Please design the conductor that runs beneath both sources of one pole in a transfer switch and takes 800 A from whichever is closed to the load lug. Zero is midway between the sources, with y positive toward the lug.

It hangs from insulating bosses by M8 bolts on its centreline at y -197, 197 and 300. Four braids land on its upper face, each under one M8 screw, at x ±13, y ±35. The lug bolts on from below with four M8 on a 19 mm square about y 401, threaded in the lug. The lug's body rises past the end of the bar from y 420.

Neighbouring poles are 95 mm away, and a fault can drive a 45 kA peak through them. When the source at the lug's end is closed, its braids, blades and terminal carry the same current the other way above the bar, from y 35 outward, the braids and the terminal about 35 mm from it between centres. Keep to about 1.55 A/mm² in the full section. The air is still, in a closed indoor cabinet. Volume: 2,400 a year.

800 A at 1.55 A/mm² needs 516 mm², so I take flat copper of 52 × 10. It is sawn to 628 mm, drilled and tapped in a jig, and silvered for the bolted joints. No bend is needed, as every joint lies on one of its two faces.

The braid holes are tapped M8 in the bar itself, which saves four loose nuts beneath it. The others are 9 mm clearance holes. Beside a pair of braid holes the section falls to 360 mm² and the density rises to 2.2 A/mm², but only over the length of a hole.

With 45 kA in two neighbours the side force is 2 × 10⁻⁷ × 45,000² / 0.095 = 4.3 kN/m. Over the 394 mm between hangers that bends the bar on edge with 83 N m, about 24 MPa at the braid holes.

The source at the lug's end pushes harder, as its current runs back above the bar: 2 × 10⁻⁷ × 45,000² / 0.0355 = 11.4 kN/m downward. Taken from y 35 to the hanger at 197, on a bar simply held at ±197, that gives 88 N m at the braid holes. Flatwise they leave 36 × 10² / 6 = 600 mm³, so the stress is 147 MPa, or 171 MPa with the side force. Half-hard copper, with a proof stress of about 200 MPa, bears this; annealed copper would bend, so the order must name the temper.

The model, in build123d:

```python
"""Load bar. Runs under both sources of a pole, toward the emergency end. It is tapped for their four braids."""

from build123d import *

HEIGHT = 1727
HANGERS = (197, 300)
BAR_W, BAR_T = 52, 10
LOAD_LUG_Y = 401
LOAD_BOLTS = {"normal": HANGERS[:1], "emergency": HANGERS}  # a load bar hangs on three bolts, and a fault puts 1.1 kN across the outer one
BRAID_FOOT = (13, 35)  # its bolt, from the pole
LUG_PALM = 38
LUG_BOLTS = 19


def circles(plane, centres, d=None):
    """Circles of diameter d, or each of the diameter that follows its centre."""
    with BuildSketch(plane) as shape:
        for centre in centres:
            with Locations(centre[:2]):
                Circle((d or centre[2]) / 2)
    return shape.sketch


def pads(plane, centres, width, height, radius=0):
    with BuildSketch(plane) as shape:
        with Locations(*centres):
            RectangleRounded(width, height, radius) if radius else Rectangle(width, height)
    return shape.sketch


def corners(across, along, about=(0, 0)):
    return [(about[0] + i * across / 2, about[1] + j * along / 2) for i in (-1, 1) for j in (-1, 1)]


def shifted(points, by):
    return [(x + by[0], y + by[1]) for x, y in points]


THROUGH = dict(amount=HEIGHT, both=True, mode=Mode.SUBTRACT)
LUG_HOLES = corners(LUG_BOLTS, LUG_BOLTS)


def bar(start, end, holes):
    with BuildPart() as flat:
        extrude(pads(Plane.XY, [(0, (start + end) / 2)], BAR_W, end - start), BAR_T)
        extrude(circles(Plane.XY, holes), **THROUGH)
    return flat.part


hangers = [(0, -y) for y in LOAD_BOLTS["normal"]] + [(0, y) for y in LOAD_BOLTS["emergency"]]
holes = [(*p, 9) for p in hangers + shifted(LUG_HOLES, (0, LOAD_LUG_Y))] + [(*p, 8) for p in corners(2 * BRAID_FOOT[0], 2 * BRAID_FOOT[1])]

result = bar(hangers[0][1] - 12, LOAD_LUG_Y + LUG_PALM / 2 - 1, holes)
```
